Inside the nose of a model airplane, a servo moves the elevator through a pushrod. Needed: the arm that turns the pushrod's stroke into rotation of the elevator's shaft.

- Shaft: 4 mm, with a 1.5 mm cross-hole square to the direction in which the arm hangs. A spring pin 8 mm long is available.
- Servo: 0.2 N·m on a 10 mm arm. The elevator needs 1.5 times that torque, and moves ±15°.
- Pushrod end: a fork 1.8 mm wide inside, with a 1.5 mm pin.
- Along the shaft, the nearest pieces are 9 mm to one side of the arm's middle plane and 7 mm to the other.
- No slip on the shaft, and little play at the fork, since a gyro works through this joint.
- One in each airplane, 1,500 a year.

The torque ratio sets the radius: 1.5 × 10 = 15 mm. The fork then pulls with 0.3 / 0.015 = 20 N.

PA6 suits a small joint that swings without grease, and it is injection-moulded, parted in the middle of the blade. The blade is 1.6 mm thick, 0.2 less than the fork. It narrows from the hub to a round end of 2.4 mm radius. Beside the hub, 20 N at 11 mm bends a section about 6.9 mm deep: 220 / 12.7 = 17 MPa. The hole for the fork's pin is 1.7 mm, which leaves up to 0.2 mm of play, or 0.8° at the shaft.

The hub is 8 mm across, as long as the pin, and 6 mm along the shaft, so it keeps 4 mm from the nearer neighbour. The pin carries all the torque. Each wall of the hub is 1.9 mm thick and takes 300 / (2 × 3) = 50 N on 1.9 × 1.5 mm, or 17 MPa.

The pin's hole is drilled after moulding, because a core pin there would cross the one for the shaft.

The part in build123d (millimetres):

```python
"""Lever."""

import math
from build123d import *

ROD_D = 4
HORN = 15
BLADE_T = 1.6


def tangent_bar(a, a_radius, b, b_radius):
    """Two circles and the tangents between them."""
    a, b = Vector(*a), Vector(*b)
    along = (b - a).normalized()
    angle = math.degrees(math.acos((a_radius - b_radius) / (b - a).length))
    left, right = along.rotate(Axis.Z, angle), along.rotate(Axis.Z, -angle)
    with BuildSketch() as sketch:
        with BuildLine():
            ThreePointArc(a + left * a_radius, a - along * a_radius, a + right * a_radius)
            Line(a + right * a_radius, b + right * b_radius)
            ThreePointArc(b + right * b_radius, b + along * b_radius, b + left * b_radius)
            Line(b + left * b_radius, a + left * a_radius)
        make_face()
    return sketch.sketch


LEVER_PIN_D, LEVER_HUB = 1.5, (8, 6)
CLEVIS_PIN_D = 1.5


def lever_moulding():
    """z lies along the torque rod, and the blade hangs toward +x."""
    with BuildPart() as part:
        with BuildSketch():
            add(tangent_bar((0, 0), LEVER_HUB[0] / 2 - 0.2, (HORN, 0), 2.4))
        extrude(amount=BLADE_T / 2, both=True)
        with BuildSketch():
            Circle(LEVER_HUB[0] / 2)
        extrude(amount=LEVER_HUB[1] / 2, both=True, taper=1)
        Cylinder(ROD_D / 2 + 0.08, LEVER_HUB[1], mode=Mode.SUBTRACT)
        with Locations((HORN, 0)):
            Cylinder(CLEVIS_PIN_D / 2 + 0.1, BLADE_T, mode=Mode.SUBTRACT)
    return part.part


with BuildPart() as part:
    add(lever_moulding())
    Cylinder(LEVER_PIN_D / 2, LEVER_HUB[0] + 1, rotation=(90, 0, 0), mode=Mode.SUBTRACT)

result = part.part
```
